Please design the bearing housing for the ends of a robot's passive link. The link is a mild steel tube, 41.3 mm outside with a 3.2 mm wall, and carries up to 4.5 kN along its length in an emergency stop. It swings 90 degrees each way, once a minute. Datum: the pivot axis and the link's middle plane. Two sealed ball bearings, 20 x 42 x 12 mm, sit with their outer faces 88 mm apart; the inner rings are held apart by a spacer 25 mm across. The tube's square-cut end comes to 22 mm from the axis. Two pivots per link must end up parallel and 760 mm apart. The housing runs between walls 96.6 mm apart, and another link passes 68 mm from the axis. At the link's lower pivot a fixed crossbar between the walls stands 35.1 mm from the axis, and a stop block 38.1 mm. Mist and water reach it. 720 a year.

A turned sleeve suits two bearings on one axis. Mild steel is chosen because the tube is welded to it.

The sleeve is 62 mm across and 88 mm long, which leaves 4.3 mm to each wall and 4.1 mm to the crossbar. A slot 41.7 mm wide is milled across one side, down to a flat 22 mm from the axis. The square-cut tube drops into it with 0.4 mm of play and is welded along its edges, with no fish-mouth cut. Under the slot, 4 mm of wall remains over the 36 mm middle bore.

That bore also forms a 3 mm shoulder for each outer ring and clears the spacer by 5.5 mm all round. The bearing seats have 10 mm of wall, so they stay stiff beside the weld.

The seats are bored after welding, with the link in a fixture. The 760 mm and the parallel axes then do not depend on weld shrinkage. They are 0.02 mm under size for a press fit, with a 0.5 mm lead-in.

The part in FreeCAD (millimetres):

```python
"""Guide eye."""

import FreeCAD as App
import Part
from FreeCAD import Vector

LEAD_IN = 0.5
B6004 = (20, 42, 12, 27)
GUIDE_D = 41.275
EYE_W = 88
GUIDE = {"bearing": B6004, "eye": 62, "waist": 36, "seat": 22, "slot": GUIDE_D + 0.4}


def block(xs, ys, zs):
    return Part.makeBox(xs[1] - xs[0], ys[1] - ys[0], zs[1] - zs[0], Vector(xs[0], ys[0], zs[0]))


def about(size, centre=0):
    return centre - size / 2, centre + size / 2


def turned(profile):
    """Revolves corners (radius, z) about z."""
    points = [Vector(r, 0, z) for r, z in profile]
    face = Part.Face(Part.makePolygon(points + points[:1]))
    return face.revolve(Vector(0, 0, 0), Vector(0, 0, 1), 360)


def step_in(z, way, *steps):
    """A stepped bore from the face at z, running along way: (diameter, depth from the face) of each step, the first with a lead-in."""
    points, last = [(steps[0][0] / 2 + LEAD_IN, z)], LEAD_IN
    for d, depth in steps:
        points += [(d / 2, z + way * last), (d / 2, z + way * depth)]
        last = depth
    return points


def eye_bore(pivot):
    return step_in(EYE_W / 2, -1, (pivot["bearing"][1] - 0.02, pivot["bearing"][2]), (pivot["waist"], EYE_W / 2))


pivot = GUIDE

half = [*eye_bore(pivot)[-2::-1], (pivot["eye"] / 2 - 1, EYE_W / 2), (pivot["eye"] / 2, EYE_W / 2 - 1)]
part = turned(half + [(r, -z) for r, z in half[::-1]])
part = part.cut(block((-pivot["eye"], -pivot["seat"]), about(pivot["eye"]), about(pivot["slot"])))

result = part
Part.show(result)
```
